A scanning stage needs a lid over its drives and wiring, with the moving platform showing through. 200 are made a year, for clean air at −20 to 80 °C.

Measured from the stage's centre, in mm:

- The lid lies in a recess 2 deep and 147 square. Each corner of the recess is stepped in to 55.5 from both centre lines, with radii of 3.5 at the outer corners and 7 at the inner ones.
- M2.5 threads for it are at (±70, ±52) and (±52, ±70).
- The platform is 93 square with corner radius 10. In an overload it moves up to 0.5 along each of its two axes, also along both at once, and must never touch the lid's edge.
- Below the lid, the platform has a lip 99 square. The lid must overlap it, as dust trap and upper stop.
- Nothing may stand above the recess, since wide sample holders pass over it.

This is a flat plate with one window, so it is laser-cut from 5052 sheet and anodised. Sheet 2 mm thick fills the recess flush.

The outline is 0.3 mm smaller than the recess all round, so that it drops in. The window is 95 mm square, 1 mm from the platform. If the lid sits 0.3 mm off centre and the platform goes 0.5 mm the other way along one axis, 0.2 mm remains. Along both axes at once the platform goes 0.71 mm towards a corner, where the gap is also 1 mm, and a lid 0.3 mm off that way would just touch. The countersunk screws must therefore centre the lid: with all eight tight, 0.29 mm remains there, less any error in the holes' places. With both centred, the lid covers the lip by 2 mm on each side.

Screw heads may not stand up, so the eight holes are countersunk at 90° to 5.6 mm. From a 3 mm hole that sink is 1.3 mm deep and leaves 0.7 mm of straight hole below it.

The model, in CadQuery:

```python
"""Top cover."""

import cadquery as cq

SIDE = 150
BOLT_PITCH = 125
RIM, POST_R, LOBE_R = 1.5, 7, 3.5
PLATFORM = 93
PLATFORM_R = 10
TOP_T, WINDOW_GAP, COVER_PLAY = 2, 1, 0.3
M2, M25, M3 = 2, 2.5, 3
CLEAR = {M2: 2.5, M25: 3, M3: 3.8}  # clearance hole for each thread; the lid has only M2.5
SINK = {M2: 4.5, M25: 5.6}
HALF = SIDE / 2
EDGE, POST = HALF - RIM, BOLT_PITCH / 2 - POST_R


def cover_outline(thickness, play=0):
    """A cross with rounded lobes, stepped in at the corners like the recess."""
    edge, post, lobe = EDGE - play, POST - play, LOBE_R - play
    inner_corners = cq.selectors.BoxSelector(
        (-post - 1, -post - 1, -1), (post + 1, post + 1, thickness + 1)
    )
    return (
        cq.Workplane("XY")
        .rect(2 * edge, 2 * post)
        .extrude(thickness)
        .union(cq.Workplane("XY").rect(2 * post, 2 * edge).extrude(thickness))
        .edges("|Z and (>X or <X or >Y or <Y)")
        .fillet(lobe)
        .edges("|Z")
        .edges(inner_corners)
        .fillet(POST_R + play)
    )


WINDOW = PLATFORM + 2 * WINDOW_GAP
COVER_HOLES = [
    (sx * x, sy * y)
    for x, y in [(EDGE - LOBE_R, POST - LOBE_R), (POST - LOBE_R, EDGE - LOBE_R)]
    for sx in (1, -1)
    for sy in (1, -1)
]

thickness = TOP_T
screw = M25

window = (
    cq.Workplane("XY")
    .rect(WINDOW, WINDOW)
    .extrude(thickness)
    .edges("|Z")
    .fillet(PLATFORM_R + WINDOW_GAP)
)

plate = (
    cover_outline(thickness, COVER_PLAY)
    .cut(window)
    .faces(">Z")
    .workplane(origin=(0, 0, 0))
    .pushPoints(COVER_HOLES)
    .cskHole(CLEAR[screw], SINK[screw], 90)
)

result = plate
```
